A servo reads its angle from a potentiometer below the output shaft; this part makes the one turn the other. Heights are in mm from the potentiometer's flange.
- Potentiometer shaft: 3.0 across, 2.4 over its flat, ending at 3.2. A fixed bush surrounds it up to 1.0.
- Output shaft: ends at 6.0 in a flat tang, 1.8 thick and 2 long, up to 8.0. At neutral the tang is parallel to the flat, and its middle lies 0.5 off the axis, toward the flat's side.
- Both turn inside a fixed hole of about 6.9.
- Travel is 95° to each side. Lost motion would show as steering error, so there must be none. The two axes may be slightly out of line.
- The output shaft is lowered in from above and lifted out for service.
- 100,000 a year.

A plain slot would need clearance for the tang, and that clearance would be lost motion. I use two prongs that spring on the tang instead. Each is 3.8 mm long, 3.2 mm wide and 0.9 mm thick at its root, with a small bead that touches the tang. The beads stand 1.64 mm apart, so each prong bends by 0.08 mm. With acetal at 2,700 MPa that takes 3 × 2700 × 0.194 × 0.08 / 3.1³, about 4 N. The same spring lets the axes be slightly out of line.

The prongs' tips flare to guide the tang in. The pair is set 0.5 mm off centre, as the tang is, so half a turn wrong will not go together.

Below, a D-shaped socket 2 mm deep presses on the flatted shaft with 0.08 mm of interference. A 6.2 mm disc joins socket and prongs and turns clear of the hole. Acetal moulds this in one shot. The steel outside the prongs must draw clear first, to give them room; then the steel between them can spring them apart over the low beads as it draws out.

The model, in CadQuery:

```python
"""Drive key. Turns the potentiometer without play, and gives where its axis is off the output's.

Z = 0 is the socket's open end, 1.2 above the potentiometer's flange."""

import math
import cadquery as cq

DRAFT = 0.5
LEAD_IN = 0.3
CRUSH = 0.08
TANG_T = 1.8
TANG_OFFSET = 0.5
KEY_D = 6.2
KEY_H = 2.8
KEY_SOCKET = 2
KEY_WALL = 1
PRONG_L, PRONG_W, PRONG_T, PRONG_BEAD_Z, PRONG_BEAD_H, PRONG_GRIP = 3.8, 3.2, 0.9, 3.1, 0.15, 0.08
POT_SHAFT_D = 3
POT_FLAT = 2.4


def lean(height, draft=DRAFT):
    """How far a drafted wall moves over that height."""
    return abs(height) * math.tan(math.radians(draft))


def flatted(grip=0):
    """The section of the potentiometer's shaft at its flat."""
    flat = POT_FLAT - (POT_SHAFT_D + grip) / 2
    return (
        cq.Sketch()
        .circle((POT_SHAFT_D - grip) / 2)
        .push([(0, flat + POT_SHAFT_D / 2)])
        .rect(POT_SHAFT_D, POT_SHAFT_D, mode="s")
        .reset()
    )


inner, bead, ramp = TANG_T / 2 - PRONG_GRIP + PRONG_BEAD_H, TANG_T / 2 - PRONG_GRIP, 2 * PRONG_BEAD_H
prong = [
    (inner, 0), (inner, PRONG_BEAD_Z - 2 * ramp), (bead, PRONG_BEAD_Z - ramp / 2), (bead, PRONG_BEAD_Z + ramp / 2),
    (inner + PRONG_BEAD_H, PRONG_L), (inner + PRONG_T - lean(PRONG_L), PRONG_L), (inner + PRONG_T, 0),
]
key = cq.Workplane("XY").placeSketch(flatted(-2 * KEY_WALL)).extrude(KEY_SOCKET)
key = key.union(cq.Workplane("XY", origin=(0, 0, KEY_SOCKET)).circle(KEY_D / 2).extrude(KEY_H - KEY_SOCKET))
for side in (-1, 1):
    key = key.union(
        cq.Workplane("YZ")
        .polyline([(TANG_OFFSET + side * y, KEY_H + z) for y, z in prong])
        .close()
        .extrude(PRONG_W / 2, both=True)
    )
key = key.cut(cq.Workplane("XY").placeSketch(flatted(CRUSH)).extrude(KEY_SOCKET))
key = key.cut(
    cq.Workplane(obj=cq.Solid.makeCone(POT_SHAFT_D / 2 + LEAD_IN / 2, POT_FLAT - POT_SHAFT_D / 2 - LEAD_IN / 2, LEAD_IN))
)

result = key
```
